- Keeps the inner rings of two taper roller bearings apart on a caster's swivel stem.
- Stem: 30 mm diameter. The inner rings' facing ends are 37 mm across.
- The outer rings rest against a housing land 16 mm long, 49 mm in bore, which surrounds this part.
- A central bolt clamps both inner rings and this part with up to 30 kN.
- Once clamped, the bearings may have no preload and at most 0.05 mm of end play.
- It turns with the stem, in grease.
- 60 a year, each fitted with a known housing.

The spacer lets the bolt be tightened fully without squeezing the rollers. Its length therefore sets the bearings' play. A length of 16 mm, like the housing's land, would be too short. A bearing of normal class may be 0.2 mm over its overall width and its inner ring 0.12 mm under, so the gap between the inner rings can exceed the land by 2 x 0.32 = 0.64 mm, and the bolt would then squeeze the rollers. Each spacer is therefore turned 17 mm long and, after plating, faced and deburred to 0.02 to 0.05 mm more than the gap measured with its own two bearings seated in its housing; clamping shortens it by about 0.01 mm. The widest gap over a 16 mm land asks for 16 + 0.64 + 0.05 = 16.69 mm, which leaves 0.31 mm for the tolerances of the land and of the turned length. Making all these parts so closely that the end play stays within 0.05 mm without measuring would cost more than measuring and facing for 60 housings.

The bore is 30.2 mm, so it slips over the stem. The outside is 36 mm, just inside the rings' 37 mm faces and well clear of the land. With 0.3 mm edge breaks the end faces keep about 240 mm², so 30 kN presses them with 125 MPa.

That is modest, and free-cutting steel serves. It turns quickly from bar and gives clean, square faces. Zinc plating protects it in storage and if water gets past the seal.

The part in build123d (millimetres):

```python
"""Swivel spacer."""

from build123d import *

CONE_BORE = 30
LAND_H = 16
FACING = 1  # extra length, from which each spacer is faced to its measured gap


def rounded_outline(points):
    """A closed outline through (x, y) or (x, y, corner radius)."""
    with BuildSketch() as outline:
        Polygon(*[p[:2] for p in points], align=None)
        for x, y, radius in (p for p in points if len(p) == 3):
            fillet(outline.vertices().sort_by_distance((x, y, 0))[0], radius)
    face = outline.sketch.face()
    return face if face.normal_at().Z > 0 else -face


def turned(profile):
    """Revolves (radius, z) or (radius, z, corner radius) about z."""
    revolve(Plane.XZ * rounded_outline(profile), axis=Axis.Z)


def ring(bore, outside, low, high, lead=0.0):
    """The profile of a ring, with its four edges broken by lead."""
    a, b = bore / 2, outside / 2
    if not lead:
        return [(a, low), (b, low), (b, high), (a, high)]
    return [(a + lead, low), (b - lead, low), (b, low + lead), (b, high - lead), (b - lead, high), (a + lead, high), (a, high - lead), (a, low + lead)]


SWIVEL_SPACER = ring(CONE_BORE + 0.2, CONE_BORE + 6, 0, LAND_H + FACING, 0.3)  # as turned; after plating it is faced to suit its housing and bearings
profile = SWIVEL_SPACER

with BuildPart() as part:
    turned(profile)

result = part.part
```
